Nine lines enter the base of a welding robot, and eight of them go on up through its turning first axis. Those twist by 167 degrees each way above this point, and none of that movement may reach the connectors. Design the piece that holds them.

It clamps the lines against a flat, downward-facing rib, 150 by 14 mm, with M5 threads 68 mm either side of the middle. Measured from the middle, the lines lie side by side at these places (diameter in brackets): −52 (14), −36 (10), −23 (6), −11 (8), 1 (6), 12 (6), 25 (12), 40 (10) and 54 (10). All cross the rib squarely. They arrive with plugs already fitted, so they can't be threaded through holes. There is 38 mm of height below the rib. Yearly need: 400.

Because the plugs are already on, each line needs an open slot that closes against the rib. I make one bar with nine slots, milled from 6061-T6: 150 by 14 mm like the rib, and 22 high.

Each slot has a round bottom of its line's own diameter, and is 0.6 mm shallower than the line is thick. Screwing the bar down to the rib therefore squeezes every jacket by the same 0.6 mm, whatever its size, and the screws can't crush a small line to hold a large one.

The teeth between slots come out 4 to 5 mm thick. Over the deepest slot, for the 14 mm cable, 8.6 mm of metal remains to carry the clamping load between the two end screws, which pass 5.5 mm holes 136 mm apart.

On the two long sides, where the lines leave the bar, they work against the slots' edges whenever the first axis turns. On sharp edges they could chafe through to a live core, so every slot edge on both sides is rounded to a 1 mm radius. That leaves 12 of the bar's 14 mm to grip each line in full, and thins the teeth to 2 to 3 mm only at the two faces.

The rib's own long edges bear on the same lines from above. I ask the base's designer to round those two to a 1 mm radius as well.

The model, in build123d:

```python
"""Harness comb. The face on z = 0 seats against the rib, and z points down, away from it."""

import math
from collections import namedtuple
from build123d import *

CLEARANCE = {3: 3.4, 4: 4.5, 5: 5.5, 6: 6.6, 8: 9, 10: 11}
WELDING_CABLE = 14
GAS_HOSE = 10
CUT = Mode.SUBTRACT
Holes = namedtuple("Holes", "on at d depth pitch through ream sunk", defaults=(0, False, False, None))


def facing(way, level, at=(0, 0)):
    """The plane that looks along an axis; its x and y are the two other axes, in the order x y z x."""
    k, sign = "XYZ".index(way[1]), 1 if way[0] == "+" else -1
    axes = [Vector(1, 0, 0), Vector(0, 1, 0), Vector(0, 0, 1)] * 2
    return Plane(axes[k] * level + axes[k + 1] * at[0] + axes[k + 2] * at[1], axes[k + 1], axes[k] * sign)


def polar(r, angle):
    return r * math.cos(math.radians(angle)), r * math.sin(math.radians(angle))


def ring(pcd, count, start=0):
    return [polar(pcd / 2, start + 360 * k / count) for k in range(count)]


def clear(on, at, m, depth, sunk=None):
    return Holes(on, at, CLEARANCE[m], depth, through=True, sunk=sunk)


def outline(circles, grow=0):
    """A closed line drawn anticlockwise round circles (x, y, r); a negative r is a hollow, 0 a sharp corner."""
    rings = [(Vector(x, y), r + grow if r else 0) for x, y, r in circles]
    if len(rings) == 1:
        return Pos(rings[0][0]) * Wire.make_circle(rings[0][1])
    pairs, normals, edges = list(zip(rings, rings[1:] + rings[:1])), [], []
    for (a, ra), (b, rb) in pairs:
        along, lean = (b - a).normalized(), (ra - rb) / (b - a).length
        normals.append(along * lean + Vector(along.Y, -along.X) * math.sqrt(1 - lean**2))
    for k, ((a, ra), (b, rb)) in enumerate(pairs):
        before, after = normals[k - 1], normals[k]
        if ra:
            edges.append(Edge.make_tangent_arc(a + before * ra, Vector(-before.Y, before.X), a + after * ra))
        edges.append(Edge.make_line(a + after * ra, b + after * rb))
    return Wire(edges)


def corners(*points):
    """The circles that round the corners (x, y, r) of a polygon."""
    circles = []
    for k, (x, y, r) in enumerate(points):
        here = Vector(x, y)
        come, go = (here - Vector(*points[k - 1][:2])).normalized(), (Vector(*points[(k + 1) % len(points)][:2]) - here).normalized()
        turn = math.atan2(come.cross(go).Z, come.dot(go))
        centre = here + (go - come).normalized() * (r / math.cos(turn / 2))
        circles.append((centre.X, centre.Y, math.copysign(r, turn)))
    return circles


def rect(x0, x1, y0, y1, r=0):
    return [(x0 + r, y0 + r, r), (x1 - r, y0 + r, r), (x1 - r, y1 - r, r), (x0 + r, y1 - r, r)]


def prism(circles, z0, z1, on=Plane.XY, grow=0):
    return Solid.extrude(on.offset(z0) * Face(outline(circles, grow)), on.z_dir * (z1 - z0))


def turned(profile, on=Plane.XY):
    """A profile of (diameter, z), or (diameter, z, corner radius), revolved about the plane's normal."""
    section = outline(corners(*[(d / 2, z, r[0] if r else 0) for d, z, *r in profile]))
    solid = Solid.revolve(Plane.XZ * Face(section), 360, Axis.Z)
    return on.location * solid


def drilled(*groups):
    """The solids that holes take out. A blind thread or reamed hole is drilled deeper than it is finished."""
    solids = []
    for h in groups:
        profile = [(0, 0.5), (h.d, 0.5), (h.d, -h.depth - 0.5 * h.through)]
        if h.sunk:
            profile[1:2] = [(h.sunk[0], 0.5), (h.sunk[0], -h.sunk[1]), (h.d, -h.sunk[1])]
        if (h.pitch or h.ream) and not h.through:
            profile += [(pilot_drill(h), -h.depth), (pilot_drill(h), -drill_depth(h))]
        hole = turned([*profile, (0, profile[-1][1])])
        solids += [h.on.location * Pos(x, y) * hole for x, y in h.at]
    return solids


def pilot_drill(h):
    return round(h.d - (h.pitch or h.ream * (0.2 if h.d < 13 else 0.5)) + 0.001, 1)


def drill_depth(h):
    return h.depth + (0 if h.through else 3 * h.pitch or 1.5 * h.ream)


COMB_SPAN = 136
Saddle = namedtuple("Saddle", "ways span height")  # ways: the place and diameter of each cable
SADDLE_W, SADDLE_END, SQUEEZE = 14, 7, 0.6
SLOT_EDGE = 1  # radius of the slots' edges, so that they don't chafe the lines
RISERS = {"welding": (-52, WELDING_CABLE), "gas": (-36, GAS_HOSE), "grease": (-23, 6), "signal trunk": (-11, 8), "J2 encoder": (1, 6), "J1 encoder": (12, 6),
          "power trunk": (25, 12), "J1 power": (40, 10), "J2 power": (54, 10)}
COMB = Saddle(list(RISERS.values()), COMB_SPAN, 22)


def saddle_plan(s):
    return rect(-s.span / 2 - SADDLE_END, s.span / 2 + SADDLE_END, -SADDLE_W / 2, SADDLE_W / 2, 5)


def saddle_slots(s):
    return [[(d / 2 - SQUEEZE, x, d / 2), (-d, x, d / 2)] for x, d in s.ways]  # z, x


def saddle_holes(s):
    return clear(facing("+Z", s.height), ring(s.span, 2), 5, s.height)


s = COMB

with BuildPart() as block:
    add(prism(saddle_plan(s), 0, s.height))
    add([prism(slot, -SADDLE_W, SADDLE_W, facing("+Y", 0)) for slot in saddle_slots(s)], mode=CUT)
    # of the long sides' edges, only those of the slots
    fillet([e for f in block.faces().filter_by(Plane.XZ) for e in f.edges()
            if abs(e.center().X) < s.span / 2 and 0.1 < e.center().Z < s.height - 0.1], SLOT_EDGE)
    add(drilled(saddle_holes(s)), mode=CUT)

result = block.part
```
